Please design the beam that ties the two side beams of a therapy machine's base together, front and rear. We need 40 a year.

Take its middle as the datum. The side beams are 50 x 100 mm slotted aluminium profile, standing upright, with their inner faces 380 mm to either side. Each has two 9 mm holes right through, 12.5 mm above and below mid-height, for pulling your beam up square. A deck lies 50 mm above the datum and an electrics tray hangs 50 mm below it. Both are held by M5 screws on the beam's centreline: the deck at 0 and 200 mm either side, the tray at 250 mm either side. Small accessories may be added to the faces later.

Somebody may stand on the deck, so allow 1,000 N at mid-span. It's used indoors and wiped clean.

The deck and tray fix the height at 100 mm, which is the height of the side beams' profile. I use that same 50 x 100 mm section in 6063-T6, so the base is cut from one stock, and stand it upright to set its full depth against the load.

It is sawn to 760 mm, the distance between the side beams. The section has two round cores 12.5 mm above and below its middle, in line with the neighbours' holes. I tap them M8, 24 mm deep, at both ends. Long screws through the side beams then pull the square saw cuts tight against their faces, with no brackets and no welding. With 1,000 N at mid-span, each end passes 500 N through two screws.

The top and bottom faces each have one 10 mm slot on the centreline. Slot nuts in them take the deck and tray screws wherever they fall, so the beam needs no cross drilling. Three more slots on each side face are free for accessories.

The part in FreeCAD (millimetres):

```python
"""Cross beam."""

import math

import FreeCAD as App
import Part
from FreeCAD import Vector

X = Vector(1, 0, 0)
BOTH = (1, -1)
TAP_DRILL = {3: 2.5, 4: 3.3, 5: 4.2, 6: 5, 8: 6.8, 10: 8.5}
BEAM_W = 50
BEAM_H = 100
BEAM_X = 405
CROSS_HALF = BEAM_X - BEAM_W / 2
SLOT_W, SLOT_LIP, SLOT_ROOM, SLOT_DEPTH, SLOT_PITCH = 10.2, 3, 20, 10, 25
CORE_Z, CORE_THREAD = SLOT_PITCH / 2, 24


def bore(points, way, d, depth):
    return [Part.makeCylinder(d / 2, depth, Vector(*p), way) for p in points]


def polygon(points, x):
    corners = [Vector(x, y, z) for y, z in points]
    return Part.Face(Part.makePolygon(corners + corners[:1]))


def rounded_rectangle(w, h, r, x, y=0, z=0):
    arcs = []
    for i, (sy, sz) in enumerate(((1, 1), (-1, 1), (-1, -1), (1, -1))):
        centre = Vector(x, y + sy * (w / 2 - r), z + sz * (h / 2 - r))
        angles = [math.radians(90 * i + a) for a in (0, 45, 90)]
        arcs.append([centre + Vector(0, r * math.cos(a), r * math.sin(a)) for a in angles])
    edges = []
    for arc, following in zip(arcs, arcs[1:] + arcs[:1]):
        edges.append(Part.Arc(*arc).toShape())
        edges.append(Part.LineSegment(arc[2], following[0]).toShape())
    return Part.Face(Part.Wire(edges))


def beam_section(x):
    # slot profile: (across the slot, depth below the beam's face)
    half = [(SLOT_W / 2, -SLOT_LIP), (SLOT_W / 2, SLOT_LIP), (SLOT_ROOM / 2, SLOT_LIP), (SLOT_ROOM / 2, SLOT_DEPTH)]
    slot = half + [(-u, v) for u, v in reversed(half)]
    cuts = [polygon([(s * (BEAM_W / 2 - v), k * SLOT_PITCH + u) for u, v in slot], x) for s in BOTH for k in (-1, 0, 1)]
    cuts += [polygon([(u, s * (BEAM_H / 2 - v)) for u, v in slot], x) for s in BOTH]
    cuts.append(rounded_rectangle(26, 12, 2, x))  # voids and cores
    for k in BOTH:
        cuts.append(rounded_rectangle(26, 19, 2, x, 0, k * 56 / 2))
        for s in BOTH:
            cuts.append(rounded_rectangle(6, 7.5, 1.5, x, s * 20 / 2, k * CORE_Z))
            cuts.append(rounded_rectangle(10, 10, 2, x, s * 35 / 2, k * 85 / 2))
        core = Part.makeCircle(TAP_DRILL[8] / 2, Vector(x, 0, k * CORE_Z), X)
        cuts.append(Part.Face(Part.Wire([core])))
    return rounded_rectangle(BEAM_W, BEAM_H, 2, x).cut(cuts).Faces[0]


beam = beam_section(-CROSS_HALF).extrude(X * (2 * CROSS_HALF))
for s in BOTH:
    beam = beam.cut(bore([(s * CROSS_HALF, 0, k * CORE_Z) for k in BOTH], X * -s, 8, CORE_THREAD))

result = beam
Part.show(result)
```
